The hatch closes the lower rear of a white indoor robot, which disinfects rooms by UV-C, and carries its emergency stop. Datum: the floor, and the robot's middle with the rear at -y.

- The skin around it lies at y = -275 at height 296 and leans in 2° downward. It bulges at R1300 and rolls under at R28 to its lowest point at 47.
- The opening is 238 wide and starts at height 57. A magnetic panel above it has its lower edge at 197 and is pulled off with a fingertip under that edge.
- The stop sits at height 129 in a cup: thread 50, flange 54 × 2, ring nut 57. Its head stands 17 beyond the flange, and must end at least 5 outside the skin.
- A steel carrier has its rear face at y = -246, with M3 clearance holes at x = ±70, heights 82 and 182.

A palm may strike the stop with 150 N. Wiped daily. 500 a year.

Bosses, a recess and a skin to match in one piece call for injection moulding, even at 500 a year. ASA keeps its white in daylight and stands wiping. The lamps' UV-C, thrown back by floor and walls, still yellows it slowly. The wall is 3 mm throughout.

The hatch is 236 mm wide and ends at 196 mm, with 1 mm gaps. It follows the skin's bulge and heel.

The cup's flange needs a flat seat, which the bulged skin lacks. A recess gives one at y = -258, with a floor of 184 × 70 mm. The stop's head then ends at -277, about 8 mm outside the skin. The recess's sides flare 20°, so a palm gets in and the mould opens without slides. Its floor is the background of the red stop, where ISO 13850 asks for yellow and bare ASA would be white. So it carries a self-adhesive yellow polyester label, 120 × 66 mm with a 56 mm hole for the flange. That leaves 2 mm to the floor's edges above and below, and 1 mm round the flange. UV-C fades the label in time. Its hole passes over the stop, so a pale one is replaced without taking the stop out.

A scoop at the top edge, 76 mm wide and about 16 mm deep, lets a finger under the panel.

Four bosses take M3 inserts and end 10 mm short of the carrier, for standoffs. Taken as a flat plate, 150 N on the cup's flange gives 75 N × 53 mm on the 88 × 3 mm beside the hole, about 30 MPa. ASA yields near 45.

CAD program (FreeCAD, mm):

```python
"""Hatch."""

import math
import FreeCAD as App
import Part
from FreeCAD import Vector

REAR = Vector(0, -1, 0)
SIDES = (-1, 1)


def four(x, y, about=(0, 0)):
    return [(about[0] + i * x, about[1] + k * y) for i in SIDES for k in SIDES]


def tan(angle):
    return math.tan(math.radians(angle))


BASE_HALF, BASE_BULGE = 275, 1300
WALL = 3
SKIRT_Z = 47
SEAM_Z = 296
SKIRT_LEAN, SKIRT_HEEL = 2, 28
PANEL_GAP = 1
HATCH_W = 236
HATCH_Z = 58
PANEL_Z = 197
RECESS_W, RECESS_H, RECESS_R, RECESS_Y, RECESS_DRAFT = 184, 70, 22, -258, 20  # its floor takes the stop's yellow label, 120 x 66
STOP_Z = 129
SCOOP_W, SCOOP_Y, SCOOP_Z, SCOOP_R = 76, -255, 186, 6  # the floor of the finger scoop under the magnetic panel's edge
REAR_Y = -246
HATCH_FIX = four(70, 50, (0, 132))
PANEL_LIFT, PANEL_BOSS, PANEL_INSERT, ROOT = 10, 7.2, (4, 6), 0.8  # standoffs, bosses, M3 inserts and the radius at their roots
REAR_BEZEL = dict(d=54, thread=50, bore=45, flange=2, depth=22, hole=22.3, nut=(57, 6))  # the head stands 17 out of it, for a palm and for twisting


def skirt_inset(z):
    return (SEAM_Z - z) * tan(SKIRT_LEAN)


def rounded_rectangle(w, h, r, y, z):
    """An upright outline at y, centred on x = 0 and z."""
    arcs = []
    for i, k, start in ((1, -1, -90), (1, 1, 0), (-1, 1, 90), (-1, -1, 180)):
        cx, cz = i * (w / 2 - r), z + k * (h / 2 - r)
        angles = [math.radians(start + turn) for turn in (0, 45, 90)]
        arcs.append([Vector(cx + r * math.cos(a), y, cz + r * math.sin(a)) for a in angles])
    edges = []
    for arc, following in zip(arcs, arcs[1:] + arcs[:1]):
        edges.append(Part.Arc(*arc).toShape())
        edges.append(Part.LineSegment(arc[2], following[0]).toShape())
    return Part.Wire(edges)


def tub(depth):
    """The skirt's body, a depth below its outer face, with the rear's bulge all round."""
    z = SKIRT_Z + depth
    body = Part.makeCone(
        BASE_BULGE - skirt_inset(z) - depth,
        BASE_BULGE - depth,
        SEAM_Z - z,
        Vector(0, BASE_BULGE - BASE_HALF, z),
    )
    heel = [e for e in body.Edges if e.CenterOfMass.z < z + 1]
    return body.makeFillet(SKIRT_HEEL - depth, heel)


def hatch_body(depth):
    """The skirt's body with the recess round the stop button and the finger scoop, a depth below the outer face."""
    wider = 2 * depth * tan(45 - RECESS_DRAFT / 2)
    length = 24
    grow = length * tan(RECESS_DRAFT)
    body = tub(depth)
    for y, z, w, h, r in ((RECESS_Y, STOP_Z, RECESS_W, RECESS_H, RECESS_R), (SCOOP_Y, SCOOP_Z + RECESS_H / 2, SCOOP_W, RECESS_H, SCOOP_R)):
        w, h, r, y = w + wider, h + wider, r + wider / 2, y + depth
        floor = rounded_rectangle(w, h, r, y, z)
        mouth = rounded_rectangle(w + 2 * grow, h + 2 * grow, r + grow, y - length, z)
        recess = Part.makeLoft([floor, mouth], True, True)
        floor_edges = [e for e in recess.Edges if e.CenterOfMass.y > y - 1]
        body = body.cut(recess.makeFillet(ROOT + depth / 2, floor_edges))
    # the rims of both recesses lie well outside their floors
    rims = [e for e in body.Edges if e.BoundBox.YMax < RECESS_Y + depth - 3]
    return body.makeFillet(ROOT + (WALL - depth) / 2, rims)


def panel_bosses(points, room):
    """Drafted bosses for M3 inserts, cored down to the hatch's wall."""
    length = BASE_HALF + REAR_Y
    bosses = []
    for x, z in points:
        base = Vector(x, REAR_Y - PANEL_LIFT, z)
        r, core_r = PANEL_BOSS / 2, PANEL_INSERT[0] / 2
        boss = Part.makeCone(r, r + length * tan(0.6), length, base, REAR)
        core = Part.makeCone(core_r, core_r - length * tan(0.55), length, base, REAR)
        bosses.append(boss.cut(core).common(room))
    return bosses


def boss_roots(panel, points):
    roots = []
    for e in panel.Edges:
        c = e.CenterOfMass
        if e.Length > math.pi * PANEL_BOSS and c.y < REAR_Y - PANEL_LIFT - 1:
            if any(math.hypot(c.x - x, c.z - z) < 1 for x, z in points):
                roots.append(e)
    return roots


hatch_h = PANEL_Z - HATCH_Z - PANEL_GAP
outline = rounded_rectangle(HATCH_W, hatch_h, 5, REAR_Y, HATCH_Z + hatch_h / 2)
hatch = Part.Face(outline).extrude(REAR * BASE_HALF)
hatch = hatch.cut(Part.makeCylinder(REAR_BEZEL["thread"] / 2 + 0.25, BASE_HALF, Vector(0, REAR_Y, STOP_Z), REAR))
hatch = hatch.common(hatch_body(0))
hatch = hatch.cut(hatch_body(WALL))
hatch = hatch.fuse(panel_bosses(HATCH_FIX, hatch_body(WALL / 2))).removeSplitter()
hatch = hatch.makeFillet(ROOT, boss_roots(hatch, HATCH_FIX))

result = hatch
Part.show(result)
```
